- Fixed half of a telescopic column that carries a robot arm.
- Datum: its lower end, z = 0, welded to a base plate.
- A 99 mm square tube slides inside, on eight V rollers, Ø56 x 22. Their axles lie on the diagonals, 89 mm from the axis, at z = 718 and 972; eccentric hubs hold the rollers 1 mm lower.
- Each roller hangs between two brackets, one on each adjoining face. Each bracket has four M5 screws, 18 above and below the axle, and 10 and 24 mm from the face's middle.
- A lifting cylinder with a 100 mm square flange stands inside.
- Its drive enters the back face through a Ø32 tube, at z = 45, 25 mm off the middle.
- The moving top plate comes down to z = 1033.5; 25 mm must remain for fingers when the soft foam wiper on the column's rim, 12 mm thick, is crushed flat.
- Bending moment: 400 N m.
- 50 a year.

A 120 x 120 x 5 square tube leaves 110 mm inside, enough for the cylinder's flange and the sliding tube. It is sawn to 1006.5 mm, so 27 mm remain under the lowered top plate: 25 for fingers and 2 for the crushed foam.

The rollers must reach the inner tube through the corners. Each corner gets a milled window at both levels, 54 mm high and 23 mm into each face. This clears the roller by about 2 mm at the sides, 3 above and 1 below. The cutter enters from the left and right faces: there the windows' corners are rounded to 7 mm, and in the front and back faces they are square.

The windows leave 74 mm of each face, and a row of four bracket threads takes 20 mm more. That section still has a modulus of about 34 cm³, so 400 N m gives 12 MPa. Stiffness matters more: over its length the full tube bends by about 0.2 mm.

The 5 mm wall also takes the 64 bracket threads, M5, drilled from a jig. A Ø32.6 hole lets the drive tube in.

The model, in CadQuery:

```python
"""Outer column. Here z is counted from the floor: the column's lower end lies at z = 140."""

import cadquery as cq

DECK_Z = 125
COLUMN = 120
COLUMN_WALL = 5
FINGER_GAP = 27
TUBE_CORNER = 8
MOUNT_Z = 1188
TOP_PLATE_T = 14.5
COLUMN_TOP = MOUNT_Z - TOP_PLATE_T - FINGER_GAP
BASE_PLATE_T = 15
V_ROLLER_Z = (858, 1112)
CHEEK_BOLTS_Y = (10, 24)
CHEEK_BOLT_Z = 18
CHEEK_BOLT_D = 5  # M5, tapped through the wall
WINDOW_DEPTH, WINDOW_H, WINDOW_CORNER = 23, 54, 7
LIFT_SHAFT_Z = 60
SHAFT_GUARD_D = 32


def both(size):
    return (-size, size)


COLUMN_FOOT_Z = DECK_Z + BASE_PLATE_T


def rounded_bar(size, corner):
    return (
        cq.Workplane("XY", origin=(0, 0, COLUMN_FOOT_Z))
        .rect(size, size)
        .extrude(COLUMN_TOP - COLUMN_FOOT_Z)
        .edges("|Z")
        .fillet(corner)
    )


LIFT_INPUT_X = 25  # the cylinder's drive enters beside the face's middle

column = rounded_bar(COLUMN, TUBE_CORNER).cut(
    rounded_bar(COLUMN - 2 * COLUMN_WALL, TUBE_CORNER - COLUMN_WALL)
)

# windows for the rollers
window = cq.Workplane("XY").box(WINDOW_DEPTH, 2 * WINDOW_DEPTH, WINDOW_H).edges("|X").fillet(WINDOW_CORNER)
for x in both((COLUMN - WINDOW_DEPTH) / 2):
    for y in both(COLUMN / 2):
        for z in V_ROLLER_Z:
            column = column.cut(window.translate((x, y, z)))

# bolts of the brackets (cheeks), alike on all four faces
cheek_bolts = [
    (side * y, roller_z + z)
    for roller_z in V_ROLLER_Z
    for z in both(CHEEK_BOLT_Z)
    for y in CHEEK_BOLTS_Y
    for side in both(1)
]
for plane in ("XZ", "YZ"):
    column = column.cut(
        cq.Workplane(plane).pushPoints(cheek_bolts).circle(CHEEK_BOLT_D / 2).extrude(COLUMN, both=True)
    )

shaft_way = (
    cq.Workplane("XZ", origin=(LIFT_INPUT_X, COLUMN / 2, DECK_Z + LIFT_SHAFT_Z))
    .circle((SHAFT_GUARD_D + 0.6) / 2)
    .extrude(COLUMN_WALL)
)

result = column.cut(shaft_way)
```
